- A sliding pad between the rim of a disc spring and the disc of a thigh link that twists against it by ±6°.
- Datum: the rim's face, on the joint's axis. The link's disc, 85 mm across, lies 0.9 mm away.
- Rim: 77.5 to 85 mm diameter. Six screw heads, 5.5 mm across, stand 0.4 mm proud on 77.5 mm, first at 40°.
- At 315° a lug on the link, 10° wide and between 77.5 and 85 mm, crosses the gap into a 22° notch in the rim. Nothing may block it.
- Load: up to about 500 N on one side when leg and thigh cuff push the link askew.
- No regular greasing; the space is open to room air.
- 20 a year, no tooling.

The ring must slide dry over a few degrees under 500 N, so it is PTFE. As a flat shape with no tooling budget, it is cut by water jet from 0.8 mm sheet; a laser would break the PTFE down into toxic fumes. In the 0.9 mm gap that leaves 0.1 mm of play: the link turns freely and lands on the ring only under side load.

The proud screw heads hold it. Six 5.8 mm holes drop over them, and at 0.8 mm the ring stands 0.4 mm above the heads, so the link never rubs on them. The bore is 70 mm, smaller than the rim's, which leaves 0.85 mm of material inside each hole.

At 315° the outer part is cut away over 24°, down to 76.5 mm diameter. The lug passes with 1° to spare at each end of its travel, and a strip 3.25 mm wide keeps the ring in one piece.

The part in build123d (millimetres):

```python
"""Thrust ring. The link's disc lands on it under a side load

The rim's face is at z = 0 and the link lies below it, toward -z. Angles are counted as seen from above, from the rim's side.
"""

import math
from build123d import *

TWIST_STOP = 6
M3_NARROW_COUNTERBORE = 5.8
BODY_D = 90
SPRING_D = 85
SPRING_RIM_BORE = 77.5
RIM_PCD = 77.5
RIM_SCREWS = 6
RIM_ANGLE = 40
LUG_ANGLE = 315
LUG_SPAN = 10
THRUST_BORE, THRUST_T, THRUST_PLAY = 70, 0.8, 0.5
NOTCH_SPAN = LUG_SPAN + 2 * TWIST_STOP


def polar(radius, angle):
    return (radius * math.cos(math.radians(angle)), radius * math.sin(math.radians(angle)))


def spread(count, first=0):
    return tuple(first + k * 360 / count for k in range(count))


def circle_of(pcd, angles, z=0):
    return [(*polar(pcd / 2, angle), z) for angle in angles]


def sector(inside, outside, middle, span):
    """Part of a ring between two diameters, with radial ends."""
    with BuildSketch() as part:
        Circle(outside / 2)
        Circle(inside / 2, mode=Mode.SUBTRACT)
        Polygon((0, 0), polar(outside, middle - span / 2), polar(outside, middle + span / 2), align=None, mode=Mode.INTERSECT)
    return part.sketch


def thrust_ring_outline():
    with BuildSketch() as outline:
        Circle(SPRING_D / 2)
        Circle(THRUST_BORE / 2, mode=Mode.SUBTRACT)
        add(sector(SPRING_RIM_BORE - 2 * THRUST_PLAY, BODY_D, LUG_ANGLE, NOTCH_SPAN + 2), mode=Mode.SUBTRACT)
        with Locations(*circle_of(RIM_PCD, spread(RIM_SCREWS, RIM_ANGLE))):
            Circle(M3_NARROW_COUNTERBORE / 2, mode=Mode.SUBTRACT)
    return outline.sketch


with BuildPart() as ring:
    extrude(thrust_ring_outline(), amount=-THRUST_T)

result = ring.part
```
